- Needed: 20,000 a year, two in each miniature pneumatic gripper.
- Job: slides 3 mm along X in a greased aluminium guide and carries the user's finger.
- Datum: guide floor at Z 0, gripping face at X 0, outward positive.
- Guide: slot 9 mm wide and 3.3 mm high before anodising, which takes 0.03 mm each way; above it two ribs 4.8 mm apart up to Z 5.95, then a gap of 7.3 mm up to Z 6.6. With the jaw open, the guide runs from X −5.9 to X 4.
- Drive: a round lobe, 2.98 mm across and 3 mm thick, enters from below at X 0.8, its centre at Z 0.58 to 0.90, and pushes with 111 N along X.
- Finger: two M3 screws along X at Z 10.8 and 18.8, with 5 mm centring sleeves 1.2 mm deep, on either face.
- Room: nothing beyond X 7.2, where a cover passes, or, with the jaw open, X −7, where the rod's head stands. The lever's inner arm then comes up to Z 0 at X −5.9. As the jaw shuts, arm and head sink, and the foot passes over the head, whose top is down to Z 0.34 when the foot reaches it.
- Load at rest: 60 N along Z, 3 N m about any axis.

A sliding foot with a post, grooves, a pocket and cross holes is costly to mill 20,000 times, so I mould it in 420 stainless powder. It is then hardened, and ground where it runs, in the lobe's pocket, where the play is only 0.02 mm, and where the sleeves sit.

The foot is 12.9 mm long and fills the guide's length, because a long foot resists the finger's tilting moment best. It is 8.95 × 3.25 mm, 0.05 mm under the slot each way, and anodising leaves 0.02 mm of this play. Grooves leave a 4.5 mm web between the ribs. Across the guide, 3 N m on that web gives 3000 / (7 × 4.5²/6) = 127 MPa, low for hardened steel.

The post is 7 × 7 mm, so a 5 mm recess keeps 1 mm on each side, and recesses on both faces let the finger sit inside or outside. The lobe's pocket is a straight slot 3 mm wide and 2.6 mm deep, so the lobe can rise and fall in it. A 1.2 mm chamfer under the foot's nose clears the lever's arm and the rod's head.

CAD program (build123d, mm):

```python
"""Jaw. Origin: the floor of the T-slot, under the gripping face."""

from math import sqrt
from build123d import *

PLAY = 0.05  # ground or reamed running fits
RECESS_D, RECESS_DEPTH, RECESS_CHAMFER = 5, 1.2, 0.2
JAW_STROKE, JAW_GAP = 3, 21.8
JAW_TOP, POST_W, POST_T, JAW_EDGE = 66, 7, 7, 0.2
GUIDE_Z, GUIDE_H, GROOVE_H = 43.2, 3.3, 2.8
GUIDE_W = 9
WEB_T, WEB_H, FOOT_REACH, FOOT_LEAD = 4.5, 5.5, 5.9, 0.5
SOLE_LEAD = 1.2  # under the foot's nose, where the lever's rod arm and the rod's head pass
FOOT_T, JAW_H = GUIDE_W - PLAY, JAW_TOP - GUIDE_Z  # the anodic layer leaves 0.02 of this play
FINGER_HOLE_D, FINGER_PITCH, FINGER_FROM_TIP = 3.2, 8, 4
FINGER_Z = (JAW_H - FINGER_FROM_TIP, JAW_H - FINGER_FROM_TIP - FINGER_PITCH)
PIVOT_X = 10.2
LOBE_SLOT = 3
POCKET_DEPTH, POCKET_R = 2.6, 0.8
POCKET_X = PIVOT_X + JAW_STROKE / 2 - JAW_GAP / 2


def half_section(*points):
    """Half the section of a round piece, as (radius, z)."""
    with BuildSketch(Plane.XZ) as section:
        with BuildLine():
            Polyline(*points, close=True)
        make_face()
    return section.sketch


def centring_recess(d=RECESS_D):
    """The seat of a centring sleeve, down from z = 0."""
    r = d / 2
    section = half_section((0, 0), (r + RECESS_CHAMFER, 0), (r, -RECESS_CHAMFER), (r, -RECESS_DEPTH), (0, -RECESS_DEPTH))
    return revolve(section, Axis.Z, mode=Mode.PRIVATE)


def lobe_pocket(stock=0):
    """The pocket under a jaw, with its chamfered mouth."""
    with BuildSketch(Plane.XZ) as section, Locations((POCKET_X, 0)):
        RectangleRounded(LOBE_SLOT - 2 * stock, 2 * POCKET_DEPTH, POCKET_R - stock)
        RegularPolygon(LOBE_SLOT / 2 + JAW_EDGE, 4)
    return section.sketch


def nose_lead_ins():
    """What is taken off the sole and both flanks, where the foot enters the T-slot."""
    sole, side = SOLE_LEAD * sqrt(2), FOOT_LEAD * sqrt(2)
    with BuildPart() as wedges:
        with Locations((-FOOT_REACH, 0, 0)):
            Box(sole, 2 * FOOT_T, sole, rotation=(0, 45, 0))
            with GridLocations(0, FOOT_T, 1, 2):
                Box(side, side, 2 * WEB_H, rotation=(0, 0, 45))
    return wedges.part


recess, lead_ins = centring_recess(), nose_lead_ins()
with BuildPart() as jaw:
    with BuildSketch(Plane.XZ):
        Polygon((-FOOT_REACH, PLAY / 2), (POST_W, PLAY / 2), (POST_W, JAW_H), (0, JAW_H), (0, WEB_H), (-FOOT_REACH, WEB_H), align=None)
    extrude(amount=FOOT_T / 2, both=True)

    # Guide grooves, and the post's flanks above them
    for thickness, low, high in ((WEB_T, GUIDE_H - PLAY / 2, GUIDE_H + GROOVE_H), (POST_T, GUIDE_H + GROOVE_H, JAW_H)):
        with Locations((0, 0, low)), PolarLocations(thickness / 2, 2, start_angle=90):
            Box(FOOT_T, 4 * POST_W, high - low, align=(Align.MIN, Align.CENTER, Align.MIN), mode=Mode.SUBTRACT)
    fillet(jaw.edges(), JAW_EDGE)

    # Pocket for the lever's lobe, and lead-ins on the foot's nose
    extrude(lobe_pocket(), FOOT_T, both=True, mode=Mode.SUBTRACT)
    add(lead_ins, mode=Mode.SUBTRACT)

    # Finger holes for M3 screws, with ground recesses 5 H8 for ZBH-5 sleeves on both faces
    with Locations(*[Plane((x, 0, z), z_dir=(s, 0, 0)) for z in FINGER_Z for x, s in ((0, -1), (POST_W, 1))]):
        add(recess, mode=Mode.SUBTRACT)
        Hole(FINGER_HOLE_D / 2, POST_W)

result = jaw.part
```
